- Covers two LEDs in the nose of a small quadcopter and shows the pilot a blue front at dusk.
- Datum: centreline at floor level, on the front plane of the LED board; forward is positive, mm.
- The window runs straight forward through the nose. Its outline is a smooth closed curve through (x, z) = (0, 43.8), (±4, 43.9), (±8, 44.4), (±12, 45.9), (±16.5, 46.4), (±20.4, 44.7), (±22.1, 40.8), (±20, 37.6), (±15.5, 36.4), (±11, 37), (±5.5, 38), (0, 38.3).
- The nose's face is an arc of about 78 radius, 6.1 forward at the centre where the shells part. Above and below that it leans back by 1.5°.
- LEDs at x ±16, z 41.6, on a board 38 wide and 6.4 high, centred at that height and held from behind by the lower shell.
- The shells part at z 40.5 and close round the lens. The lower one has a ledge, x ±3, up to z 37.9, with its rear face about 1.25 forward.
- The lens must not fall out forwards. Knocks and grass; 300,000 a year.

Light has to pass and the nose takes the first knock, so the lens is moulded in blue polycarbonate, which is clear and tough and needs no paint.

The outline is 0.05 mm smaller than the window at the back and narrows forward by 1°, so it leaves a mould parted at its rear face. The front follows the nose's arc, 0.1 mm below it where the shells part. It stands upright while the nose leans back, so it comes about flush at its upper and lower edges. Behind it the piece is hollow with walls of about 1.2 mm, which keeps it light and leaves room for the LEDs.

A tab 8 mm wide and 1.1 mm thick hangs down at the back to z 36.2. It stands behind the lower shell's ledge and stops the lens from going forwards; the LED board stops it from going back. No screw or glue is needed. The mould's gate is on this tab, where nobody sees its mark.

Two round eyes, 6.4 mm across and sunk 0.25 mm into the face, mark the lights.

CAD program (build123d, mm):

```python
"""Nose lens. Forward is -y here, and the LED board's front plane is at y = -69.55; z counts from the floor."""

import math
from build123d import *

DRAFT = 1.0
NOSE_Y, NOSE_CORNER = -76, (30, -70)
COWL_SEAM = 40.5
WAIST_SEAM = 28
SIDE_DRAFT = 1.5
WAIST_X = 19.2
WAIST_Y = -12.6
LENS_TOP = [(0, 43.8), (4, 43.9), (8, 44.4), (12, 45.9), (16.5, 46.4), (20.4, 44.7), (22.1, COWL_SEAM + 0.3)]
LENS_BOTTOM = [LENS_TOP[-1], (20, 37.6), (15.5, 36.4), (11, 37), (5.5, 38), (0, 38.3)]
LENS_BACK, LENS_WALL, LENS_TAB = -69.6, 1.2, (8, 1.1, 36.2)
LED_X, LED_Z, LED_EYE_D, LED_EYE_DEPTH = 16, 41.6, 6.4, 0.25


def tan(degrees):
    return math.tan(math.radians(degrees))


def symmetric(half):
    """A whole outline from its +x half."""
    return [*half, *((-x, y) for x, y in reversed(half) if x)]


def rectangle(x0, x1, y0, y1):
    return [(x0, y0), (x1, y0), (x1, y1), (x0, y1)]


def inset(points, by):
    """The polygon with each side moved inward."""
    ring = list(zip(points[-1:] + points[:-1], points, points[1:] + points[:1]))
    turn = math.copysign(1, sum(b[0] * c[1] - c[0] * b[1] for _, b, c in ring))
    moved = []
    for a, b, c in ring:
        m, n = (Vector(p[1] - q[1], q[0] - p[0]).normalized() * turn for p, q in ((a, b), (b, c)))
        moved.append(tuple(Vector(b) + (m + n) * (by / (1 + m.dot(n))))[:2])
    return moved


def flat(outline):
    """A face on the XY plane that looks up, from points or from a sketch."""
    face = Face(Wire.make_polygon(outline)) if isinstance(outline, list) else outline.faces()[0]
    return face if face.normal_at().Z > 0 else -face


def prism(outline, z0, z1, draft=DRAFT):
    """The outline at z0, narrowing toward z1."""
    face, way = flat(outline), Vector(0, 0, abs(z1 - z0))
    if not draft:
        solid = Solid.extrude(face, way)
    elif isinstance(outline, list):
        low, high = ([(x, y, z) for x, y in inset(outline, z * tan(draft))] for z in (0, way.Z))
        sides = [(low[k - 1], low[k], high[k], high[k - 1]) for k in range(len(outline))]
        solid = Solid(Shell([Face(Wire.make_polygon(corners)) for corners in (low, high, *sides)]))
    else:
        solid = Solid.extrude_taper(face, way, draft)
    return Pos(0, 0, z0) * (solid if solid.center().Z * (z1 - z0) > 0 else solid.mirror(Plane.XY))


def block(x0, x1, y0, y1, z0, z1, draft=0):
    return prism(rectangle(x0, x1, y0, y1), z0, z1, draft)


def rod(start, way, d, length):
    return Solid.make_cylinder(d / 2, length, Plane(start, z_dir=way))


def body_plan(by, rear):
    """The round nose and the cowl's slanted ends, followed by the points of rear."""
    wide = NOSE_CORNER[0] + 3
    half = [NOSE_CORNER, (wide, WAIST_Y - wide + WAIST_X), (WAIST_X, WAIST_Y), *rear]
    points = inset(symmetric(half), by)
    return Face(Wire([*Wire.make_polygon(points, close=False).edges(), Edge.make_three_point_arc(points[-1], (0, NOSE_Y + by), points[0])]))


def seam_inset(z):
    """The plans are given at the waist's seam; the draft narrows them above and below it."""
    return abs(z - WAIST_SEAM) * tan(SIDE_DRAFT)


def lens_outline(by=0):
    """The nose's window, on a plane whose y is the product's z."""
    half = [*LENS_TOP, *LENS_BOTTOM[1:]]
    return Face(Wire([Edge.make_spline(inset(symmetric(half), by), periodic=True)]))


def lens_prism(by, y0, y1, draft=0):
    """The window's outline at y1, narrowing toward y0."""
    return Solid.make_loft([Pos(0, y) * (Plane.XZ * lens_outline(by + (y1 - y) * tan(draft)).outer_wire()) for y in (y0, y1)], ruled=True)


def lens_hollow(by=LENS_WALL):
    return lens_prism(by + 0.05, NOSE_Y, LENS_BACK + 1, DRAFT) & prism(body_plan(seam_inset(COWL_SEAM) + by + 0.1, []), 30, 52, 0)


with BuildPart() as lens:
    add(lens_prism(0.05, NOSE_Y - 1, LENS_BACK, DRAFT))
    add(prism(body_plan(seam_inset(COWL_SEAM) + 0.1, []), 30, 52, 0), mode=Mode.INTERSECT)
    add(lens_hollow(), mode=Mode.SUBTRACT)
    face = prism(body_plan(seam_inset(COWL_SEAM) + 0.1 + LED_EYE_DEPTH, []), 30, 52, 0)
    add([rod((x, LENS_BACK, LED_Z), (0, -1, 0), LED_EYE_D, 10) - face for x in (LED_X, -LED_X)], mode=Mode.SUBTRACT)
    width, thick, low = LENS_TAB
    add(block(-width / 2, width / 2, LENS_BACK - thick, LENS_BACK, low, LENS_BOTTOM[-1][1] + 0.6))

result = lens.part
```
